Each end of a snow blade needs a piece that closes and stiffens the curved face, carries the end of a hinge rod and stops the folding cutting edge. Datum is the hinge axis. The face's back is an arc of 523 mm radius, centred 528 mm ahead and 142 mm above. It runs from 13 degrees below that centre's level to 32 degrees above, then straight on for 8 mm at the foot and 18 mm at the top. The rod is 19.05 mm in diameter. The folding plate's rear face runs 18 mm ahead of the axis; it leans 20 degrees forward at work and must stop after folding back 60 degrees. A 5 kN blow on its tip, 145 mm from the axis, is shared by the two ends. 300 a year, out in snow and salt.

All three jobs lie in one plane, so a single flat profile does them. It is laser-cut from 6.35 mm S235 and welded behind the face.

The front edge follows the 523 mm arc, and the rib is 53 mm deep behind it. A 20 mm hole takes the rod with about 1 mm to spare, because that rod has to line up through a long weldment.

In front of the hinge the profile keeps within 17 mm of the axis, so the folding plate swings past it. Below, a toe presents a flat face 32 to 50 mm from the axis, set at the 60 degree position. The blow puts 5,000 × 145 / 41 / 2 = 8.8 kN on each toe, a contact pressure of 77 MPa over 18 × 6.35 mm.

The rod's hole is the only one. Nothing on the blade is bolted to the rib's upper half, and a 6.35 mm stiffener behind the face butts against it from 323 mm above the axis: it would cover the top 2.6 mm of a 9 mm hole centred 321 mm up.

The model, in CadQuery:

```python
"""End rib in side view: x points forward and y up. The origin lies 52 mm behind the hinge axis and 125 mm below it."""

from math import atan2, cos, degrees, dist, radians, sin
import cadquery as cq

SHEET = 3.04
LUG = 6.35
BLADE_R = 520
BLADE_CENTRE = (580, 267)
BLADE_ARC = (-13, 32)
HINGE_HOLE = 20
TRIP_AT = (52, 125)
TRIP_LEAN = 20
TRIP_ANGLE = 60
TRIP_BACK = 18
BACK = 56


def polar(r, angle):
    return r * cos(radians(angle)), r * sin(radians(angle))


def swung(point, centre, angle):
    """A point in side view, turned anticlockwise about a centre."""
    dx, dz = polar(dist(point, centre), degrees(atan2(point[1] - centre[1], point[0] - centre[0])) + angle)
    return centre[0] + dx, centre[1] + dz


def on_skin(angle, depth=0, lead=0):
    x, z = polar(BLADE_R + depth, angle)
    dz, dx = polar(lead, angle)
    return BLADE_CENTRE[0] - x + dx, BLADE_CENTRE[1] + z + dz


TRIP_NOSE = [swung((TRIP_AT[0] + TRIP_BACK - 1, TRIP_AT[1]), TRIP_AT, angle) for angle in (TRIP_LEAN - TRIP_ANGLE, 5, 52)]  # clears the trip plate

toe = [swung((TRIP_AT[0] + TRIP_BACK - dx, TRIP_AT[1] - down), TRIP_AT, TRIP_LEAN - TRIP_ANGLE) for dx, down in ((14, 50), (0, 50), (0, 32))]

low, high = BLADE_ARC
middle = (low + high) / 2
top_corner = on_skin(high, BACK, 18)

result = (
    cq.Workplane("XY")
    .moveTo(*toe[0])
    .polyline([*toe[1:], *TRIP_NOSE, on_skin(low, SHEET, -8), on_skin(low, SHEET)], includeCurrent=True)
    .threePointArc(on_skin(middle, SHEET), on_skin(high, SHEET))
    .lineTo(*on_skin(high, SHEET, 18))
    .lineTo(*top_corner)
    .lineTo(*on_skin(high, BACK))
    .threePointArc(on_skin(middle, BACK), on_skin(low, BACK))
    .lineTo(*on_skin(low, BACK, -25))
    .close()
    .extrude(LUG)
    .edges("|Z")
    .edges(cq.selectors.NearestToPointSelector((*top_corner, LUG / 2)))
    .fillet(12)
)

result = (
    result.faces(">Z")
    .workplane(origin=(0, 0, LUG))
    .pushPoints([TRIP_AT])
    .hole(HINGE_HOLE)
)
```
